- Lifting propeller for a small flying toy; turns clockwise seen from above and blows down.
- Needed: 24 g of thrust at 38,000 rpm from 1.05 mN m. Hover is at about 25,600 rpm.
- Datum: the motor's front face on its axis; z up, mm.
- The shaft is 1.0 in diameter and ends at z 5.
- The motor's mount surrounds the shaft and reaches z 0.95. The propeller must not touch it.
- It turns in a round foam opening, 47.5 in diameter at its narrowest, that can shift a little in use.
- Beginners fly it into walls and furniture. It must stay on the shaft yet be replaceable.
- Two per toy, 400,000 a year.

Thrust wants the largest disc the opening allows: 43 mm, which leaves 2.2 mm at the tips for movement of the foam. Polypropylene bends in a strike, and moulding gives the twisted blades directly.

For 24 g this disc draws air down at about 8 m/s. A pitch of 24 mm advances 15 m/s at 38,000 rpm, so the blades still meet the air at a working angle. Inside about 6.6 mm radius the twist stops at 30°. The two blades are widest, 7.3 mm, near half radius. Their cambered section ends in a 0.4 mm trailing edge, the thinnest that our mould fills.

The hub starts 0.65 mm above the mount and takes 3.4 mm of shaft. Its bore is 0.95 ±0.03 mm, so even the widest grips by 0.02 mm. The 7 mm hub is hollow round a 2.8 mm boss, which avoids a thick lump of plastic.

The model, in CadQuery:

```python
"""Propeller A. Clockwise.

z = 0 is the hub's underside, 1.6 above the motor's front face.
"""

import math
import cadquery as cq

SHAFT_D = 1
PROP_PITCH = 24
HUB_D = 7
HUB_H = 6.5
HUB_DOME = 3
HUB_WALL = 0.9
HUB_BOSS_D, HUB_HOLLOW, PROP_BORE, PROP_BORE_DEEP = 2.8, (3.8, 5), SHAFT_D - 0.05, 3.5  # a press on the shaft
BLADE = [(2.0, 1.1, 1.6, 1), (4, 1.3, 2.4, 1), (6.4, 1.7, 3.8, 0.95), (9.4, 2.1, 4.8, 0.9), (11.8, 2.2, 5.1, 0.9), (15, 2.15, 4.2, 0.85), (18, 1.9, 2.9, 0.8),
         (20.6, 1.55, 1.6, 0.75), (21.5, 1.0, 0.9, 0.65)]  # radius, width to the leading edge, width to the trailing edge, thickness
BLADE_Z, BLADE_CAMBER, BLADE_STEEPEST = 2.5, 0.05, 30
BLADE_EDGE = 0.4  # the thinnest trailing edge that the mould fills


def blade_point(row, f):
    """On the mean line of an anticlockwise blade along +x; f is 0 at the trailing edge and 1 at the leading edge."""
    radius, lead, trail, _ = row
    slope = min(PROP_PITCH / (2 * math.pi * radius), math.tan(math.radians(BLADE_STEEPEST)))
    chord = lead + trail
    return cq.Vector(radius, -trail + f * chord, BLADE_Z + slope * (f - 0.6) * chord + 4 * BLADE_CAMBER * chord * f * (1 - f) - 0.2)


def blade_section(row):
    """A cambered aerofoil: a round nose, thickest at two fifths of the chord, and tapering to its trailing edge."""
    points = []
    for k in range(-6, 7):
        u = k / 6
        half = (row[3] - BLADE_EDGE / 2) * 1.3 * u * (1 - u * u) + BLADE_EDGE / 2 * u
        middle, ahead = blade_point(row, 1 - u * u), blade_point(row, 1.01 - u * u)
        points.append(middle + cq.Vector(1, 0, 0).cross((ahead - middle).normalized()) * half)
    return cq.Wire.assembleEdges([cq.Edge.makeSpline(points, parameters=list(range(13))), cq.Edge.makeLine(points[-1], points[0])])


def hub_room():
    return (
        cq.Workplane("XZ")
        .polyline([(HUB_BOSS_D / 2, 0), (HUB_D / 2 - HUB_WALL, 0), (HUB_D / 2 - HUB_WALL - 0.1, HUB_HOLLOW[0]), (HUB_BOSS_D / 2 + 0.06, HUB_HOLLOW[1])])
        .close()
        .polyline([(0, 0), (PROP_BORE / 2 + 0.3, 0), (PROP_BORE / 2, 0.3), (PROP_BORE / 2, PROP_BORE_DEEP), (0, PROP_BORE_DEEP)])
        .close()
        .revolve(360, (0, 0, 0), (0, 1, 0))
    )


blade = cq.Workplane(obj=cq.Solid.makeLoft([blade_section(row) for row in BLADE]).mirror("XZ"))

dome_r = ((HUB_D / 2) ** 2 + HUB_DOME**2) / (2 * HUB_DOME)
half_angle = math.atan2(HUB_DOME, HUB_D / 2)
dome_middle = (dome_r * math.sin(half_angle), HUB_H - dome_r * (1 - math.cos(half_angle)))
# the dimple round the gate
dimple = cq.Workplane(obj=cq.Solid.makeTorus(0.7, 0.28, cq.Vector(0, 0, HUB_H), cq.Vector(0, 0, 1)))

result = (
    cq.Workplane("XZ")
    .moveTo(0, 0)
    .lineTo(HUB_D / 2, 0)
    .lineTo(HUB_D / 2, HUB_H - HUB_DOME)
    .threePointArc(dome_middle, (0, HUB_H))
    .close()
    .revolve(360, (0, 0, 0), (0, 1, 0))
    .cut(dimple)
    .union(blade)
    .union(blade.rotate((0, 0, 0), (0, 0, 1), 180))
    .cut(hub_room())
)
```
